Function: takes the servo's torque from a soft plastic pinion and passes it to the side plate of a combat robot's saw arm.

- Pinion: 11 teeth, herringbone, normal module 3, 25° pressure angle, 20° helix, shift -0.35, 11 wide, centres 40.7 mm. This gear has 16 teeth.
- The pinion's screw heads stand 1.65 out of its face, toward the side plate, and must not touch it.
- Side plate: 10 thick, round boss 26 across. On it stand three dogs at 9 mm radius, 6 radial, 8.1 wide, 4 high. Midway between them are three pilot holes, also at 9 mm radius, for 4 × 20 thread-forming screws with heads 7.6 across and 2.2 high.
- Turns slowly, greased, on a fixed 8 h6 bolt, against a 14 mm shim on its outer face.
- Torque: 7.5 N m at stall, either way. Under a blow to the arm the pinion's teeth fold and skip at about one and a half times that, 11 N m.
- Quantity: two a year.

The pinion is the part meant to give way, so this gear should be stiff: PLA, printed solid. A printer makes both hands of the herringbone in one piece, with no gap between them.

A profile shift of -0.5 fits the 40.7 centres; the gear is 54 mm over its tips. A hub 26 across and 2.4 high holds the teeth off the side plate, which leaves 0.75 mm beside the pinion's screw heads.

Torque goes through the dogs, at 7.5 / (3 × 0.009) = 280 N each, about 13 MPa on their sides. A blow raises this by half before the pinion skips, to 420 N and 20 MPa, still well below the 45 MPa or so at which the side plate's PETG yields. Their pockets are 8.0 wide, so the 8.1 dogs sit tight and do not rattle under reversals. They are 4.4 deep, so the hub seats before the dogs bottom.

The screws only hold the gear on. Their heads are sunk 2.6 to clear the shim side, which leaves 9.2 mm of thread in the plate. The bore is reamed to 8.1 to turn on the bolt.

CAD program (CadQuery, mm):

```python
"""Arm gear. z = 0 is the teeth's inner face; the hub under it bears on the near plate."""

import math
import cadquery as cq

GEAR_W, GEAR_HUB_H = 11, 2.4
LEAD_IN = 0.5
CLEARANCE = {3: 3.4, 4: 4.5, 5: 5.3}
M4_SINK_D = 8
AXLE_BORE = 8.1  # gear and plates turn on the pivot bolt, greased
NEAR_BOSS_R = 13
MODULE, PRESSURE_ANGLE, HELIX = 3, 25, 20  # in the normal section
GEAR_TEETH, PINION_TEETH = 16, 11
SHIFT = {GEAR_TEETH: -0.5, PINION_TEETH: -0.35}
BACKLASH = 0.05  # off each tooth
GEAR_TIP_CHAMFER = 0.6
GEAR_PHASE = 130  # a tooth on the gear's faces
GEAR_SCREW_R, GEAR_SCREWS, GEAR_SCREW_SINK = 9, 3, 2.6
GEAR_SCREW_D = 4
DOG = (6, 8, 4)
DOG_PLAY = 0.4


def polar(r, angle, centre=(0, 0)):
    return centre[0] + r * math.cos(math.radians(angle)), centre[1] + r * math.sin(math.radians(angle))


def gear_radius(teeth, modules=None):
    """The reference circle, or the circle that lies so many modules outside the shifted one."""
    return MODULE * (teeth / 2 / math.cos(math.radians(HELIX)) + (0 if modules is None else SHIFT[teeth] + modules))


GEAR_HOLES = [polar(GEAR_SCREW_R, 90 + 360 / GEAR_SCREWS * k) for k in range(GEAR_SCREWS)]
DOG_PHASE = 90 - 180 / GEAR_SCREWS


def turned(*points):
    """A solid of revolution about z through (radius, z) points."""
    return cq.Workplane("XZ").polyline(points).close().revolve(360, (0, 0), (0, 1))


def bore(d, z0, z1, lead_in=LEAD_IN):
    """A hole with a lead-in at both mouths."""
    r = d / 2
    return turned((0, z0), (r + lead_in, z0), (r, z0 + lead_in), (r, z1 - lead_in), (r + lead_in, z1), (0, z1))


def involute_outline(teeth):
    """Involute teeth with fully rounded roots, one of them on +x."""
    pitch_r, tip_r, root_r = gear_radius(teeth), gear_radius(teeth, 1), gear_radius(teeth, -1.25)
    slope = math.tan(math.radians(PRESSURE_ANGLE))
    base_r = pitch_r * math.cos(math.atan(slope / math.cos(math.radians(HELIX))))
    involute = lambda r: math.tan(math.acos(base_r / r)) - math.acos(base_r / r)
    half = lambda r: math.degrees((math.pi / 2 + 2 * SHIFT[teeth] * slope) / teeth - BACKLASH / (2 * pitch_r) + involute(pitch_r) - involute(r))
    radii = [base_r + (tip_r - base_r) * (k / 5) ** 1.5 for k in range(6)]
    step, foot = 360 / teeth, half(base_r)
    gap = math.radians(step / 2 - foot)
    round_r = root_r * math.cos(gap) / (1 - math.sin(gap))  # where the root's arc leaves the flank
    outline = cq.Workplane("XY").moveTo(*polar(round_r, -foot))
    for at in (step * k for k in range(teeth)):
        outline = (
            outline.lineTo(*polar(base_r, at - foot))
            .spline([polar(r, at - half(r)) for r in radii[1:]], includeCurrent=True)
            .threePointArc(polar(tip_r, at), polar(tip_r, at + half(tip_r)))
            .spline([polar(r, at + half(r)) for r in radii[-2::-1]], includeCurrent=True)
            .lineTo(*polar(round_r, at + foot))
            .threePointArc(polar(root_r, at + step / 2), polar(round_r, at + step - foot))
        )
    return outline.close()


def helical_teeth(teeth, hand):
    """Half a herringbone, from its face at z = 0 to the apex, which leads (hand 1) or trails (hand -1)."""
    twist = math.degrees(GEAR_W / 2 * math.tan(math.radians(HELIX)) / gear_radius(teeth))
    return involute_outline(teeth).twistExtrude(GEAR_W / 2, hand * twist)


tip_r = gear_radius(GEAR_TEETH, 1)

# pockets for the near plate's dogs, open at the hub's rim
pockets = (
    cq.Workplane("XY", origin=(0, 0, -GEAR_HUB_H))
    .polarArray(GEAR_SCREW_R - DOG[0] / 2 - DOG_PLAY, DOG_PHASE, 360, GEAR_SCREWS)
    .rect(NEAR_BOSS_R - GEAR_SCREW_R + DOG[0] / 2 + 2 * DOG_PLAY, DOG[1], centered=(False, True))
    .extrude(DOG[2] + DOG_PLAY)
)

gear = (
    helical_teeth(GEAR_TEETH, -1)
    .rotate((0, 0, 0), (0, 0, 1), GEAR_PHASE)
    .cut(turned((tip_r - GEAR_TIP_CHAMFER - 1, -1), (tip_r + 1, -1), (tip_r + 1, GEAR_TIP_CHAMFER + 1)))
    .mirror("XY", (0, 0, GEAR_W / 2), union=True)
    .union(cq.Workplane("XY").circle(NEAR_BOSS_R).extrude(-GEAR_HUB_H))
    .cut(pockets)
    .cut(bore(AXLE_BORE, -GEAR_HUB_H, GEAR_W))
    .copyWorkplane(cq.Workplane("XY", origin=(0, 0, GEAR_W)))
    .pushPoints(GEAR_HOLES)
    .cboreHole(CLEARANCE[GEAR_SCREW_D], M4_SINK_D, GEAR_SCREW_SINK)
)

result = gear
```
